We need 100,000 a year of the cover that closes the underside of a small steering servo, used outdoors and posted in a light bag. Depths are from its joint with the case above, which measures 23.14 x 12.14 mm and has lips 0.9 mm deep, their outer faces at x ±10.72 and y ±5.22 mm. Four 1.2 mm screws at x ±10.3, y ±4.8 pass through to the far cover, with heads 2.1 mm across and 0.75 mm high that may not stand proud of the base at depth 8; inside lies a 21 x 10 mm circuit board, notched at the corners, its underside at 6.8, held up by a 0.6 mm foam pad that wants a third of squeeze and needing a backstop in a drop, and at the +x end a lead leaves through a rubber grommet 3.1 mm wide, centred at 3.6 and pinched to 1.9 mm by a tongue on the case above, which is 3.05 mm wide and reaches down to 2.65.

A thin box with all its features along one direction is an injection moulding, here in PA6-GF30 for stiff corners under the screws. Walls and floor are 0.8 mm, with half a degree of draft so that it leaves the mould.

The floor's inside is at 7.2, which leaves 0.4 mm under the board and squeezes the foam by a third. Round each screw pillar a ledge stands at 6.9, only 0.1 mm below the board, so a knock ends there and not in the solder joints. The pillars are wider below the ledge, which keeps the hollow in the floor 0.8 mm away from the head recesses, measured sideways. The thinnest plastic there is 0.4 mm, from the ledge's inner corner to the recess's edge.

Those recesses are 0.8 mm deep and hide the heads by 0.05 mm. The screw holes are 1.4 mm, so the lips do the locating. The lead slot is 3.2 mm wide and open at the joint, down to 4.55, so the grommet drops in with the lead already soldered.

The part in FreeCAD (millimetres):

```python
"""Bottom cover."""

from math import radians, sin, cos, tan
import FreeCAD as App
import Part
from FreeCAD import Vector

LENGTH, WIDTH = 23, 12  # at the upper seam
LOWER_SEAM = 8
UPPER_SEAM = 16
WALL, DRAFT, CORNER_R, EDGE_R, INSIDE_R = 0.8, 0.5, 0.4, 0.2, 0.3
SWELL = (UPPER_SEAM - LOWER_SEAM) * tan(radians(DRAFT))  # each wall stands this much further out at the lower seam
SCREW_INSET, PILLAR_R = 1.2, 1.35
SCREW_X, SCREW_Y = LENGTH / 2 - SCREW_INSET, WIDTH / 2 - SCREW_INSET
RECESS_R, RECESS_DEPTH = 1.15, 0.8
CLEAR_D = 1.4
DECK = 15
UNDER_DECK = DECK - WALL
LEAD_Z = 4.4
SLOT_W = 3.2
GROMMET_H = 1.9
MOTOR_L = 12
MOTOR_Z = UNDER_DECK - MOTOR_L
WASHER_T = 0.2
BOARD_T = 0.8
BOARD_TOP = MOTOR_Z - WASHER_T
BOARD_Z, LEDGE_GAP = BOARD_TOP - BOARD_T, 0.1


def arc(x, y, radius, start, end):
    """Start, middle and end points of an arc about (x, y); angles in degrees."""
    return [(x + radius * cos(radians(a)), y + radius * sin(radians(a)))
            for a in (start, (start + end) / 2, end)]


def outline(quarter, z):
    """A closed wire at height z, symmetric about X and Y, from the arcs of its first quadrant."""
    half = quarter + [[(-x, y) for x, y in reversed(points)] for points in reversed(quarter)]
    arcs = half + [[(-x, -y) for x, y in points] for points in half]
    edges = []
    for i, points in enumerate(arcs):
        start, middle, end = [Vector(x, y, z) for x, y in points]
        x, y = arcs[(i + 1) % len(arcs)][0]
        edges.append(Part.Arc(start, middle, end).toShape())
        edges.append(Part.LineSegment(end, Vector(x, y, z)).toShape())
    return Part.Wire(edges)


def round_end(shape, height, radius):
    """Rounds the edges that lie at that height."""
    return shape.makeFillet(radius, [e for e in shape.Edges if e.CenterOfMass.z > height - 0.001])


def corner_blocks(radius, z, height):
    """The four case corners, each rounded about its screw."""
    reach = 2 * (radius + SCREW_INSET)
    x, y = SCREW_X - radius, SCREW_Y - radius
    block = Part.makeBox(reach, reach, height, Vector(x, y, z))
    inner = [e for e in block.Edges
             if abs(e.CenterOfMass.x - x) < 0.001 and abs(e.CenterOfMass.y - y) < 0.001]
    block = block.makeFillet(radius, inner)
    pair = [block, block.mirror(Vector(0, 0, 0), Vector(1, 0, 0))]
    return pair + [b.mirror(Vector(0, 0, 0), Vector(0, 1, 0)) for b in pair]


def room(length, width, pillar_r, corner_r, z):
    """The inside of a case section between its four screw pillars."""
    x, y = SCREW_X - pillar_r, SCREW_Y - pillar_r
    return outline([
        arc(length / 2 - corner_r, y - corner_r, corner_r, 0, 90),
        arc(SCREW_X, SCREW_Y, pillar_r, 270, 180),
        arc(x - corner_r, width / 2 - corner_r, corner_r, 0, 90),
    ], z)


def drafted(length, width, pillar_r, height, end_r=0.0):
    """A core of that room on z = 0, narrowing upward by the mould's draft; end_r rounds its far end."""
    inset = height * tan(radians(DRAFT))
    core = Part.makeLoft([
        room(length, width, pillar_r, INSIDE_R, 0),
        room(length - 2 * inset, width - 2 * inset, pillar_r + inset, INSIDE_R - inset, height),
    ], True, True)
    if end_r:
        core = round_end(core, height, end_r)
    return core


def bottom_cover_skin():
    """The bottom cover's outer shape; z = 0 is the lower seam, and z runs toward the base."""
    sections = []
    for z, swell in ((0, SWELL), (LOWER_SEAM, 0)):
        corner = arc(LENGTH / 2 - CORNER_R, WIDTH / 2 - CORNER_R, CORNER_R + swell, 0, 90)
        sections.append(outline([corner], z))
    skin = Part.makeLoft(sections, True, True)
    skin = round_end(skin, LOWER_SEAM, EDGE_R)
    for recess in corner_blocks(RECESS_R, LOWER_SEAM - RECESS_DEPTH, 2 * RECESS_DEPTH):
        skin = skin.cut(recess)
    return skin


def make_bottom_cover():
    cover, ledge = bottom_cover_skin(), LOWER_SEAM - BOARD_Z + LEDGE_GAP
    inside = drafted(LENGTH + 2 * (SWELL - WALL), WIDTH + 2 * (SWELL - WALL), PILLAR_R, ledge)
    sump = drafted(LENGTH - 2 * WALL, WIDTH - 2 * WALL, RECESS_R + WALL, LOWER_SEAM - ledge - WALL, EDGE_R)
    # A ledge round each pillar backs the board in a knock
    cover = cover.cut(inside)
    cover = cover.cut(sump.translated(Vector(0, 0, ledge)))
    # Slot for the lead's grommet
    slot_h = LOWER_SEAM - LEAD_Z + GROMMET_H / 2
    sections = []
    for z in (0, slot_h):
        inset = z * tan(radians(DRAFT))
        x, y = 2 * WALL - inset, SLOT_W / 2 - inset
        sections.append(Part.makePolygon([
            Vector(LENGTH / 2 + sx * x, sy * y, z)
            for sx, sy in ((-1, -1), (1, -1), (1, 1), (-1, 1), (-1, -1))
        ]))
    cover = cover.cut(Part.makeLoft(sections, True, True))
    for x in (-SCREW_X, SCREW_X):
        for y in (-SCREW_Y, SCREW_Y):
            cover = cover.cut(Part.makeCylinder(CLEAR_D / 2, LOWER_SEAM + 2, Vector(x, y, -1)))
    return cover


result = make_bottom_cover()
Part.show(result)
```
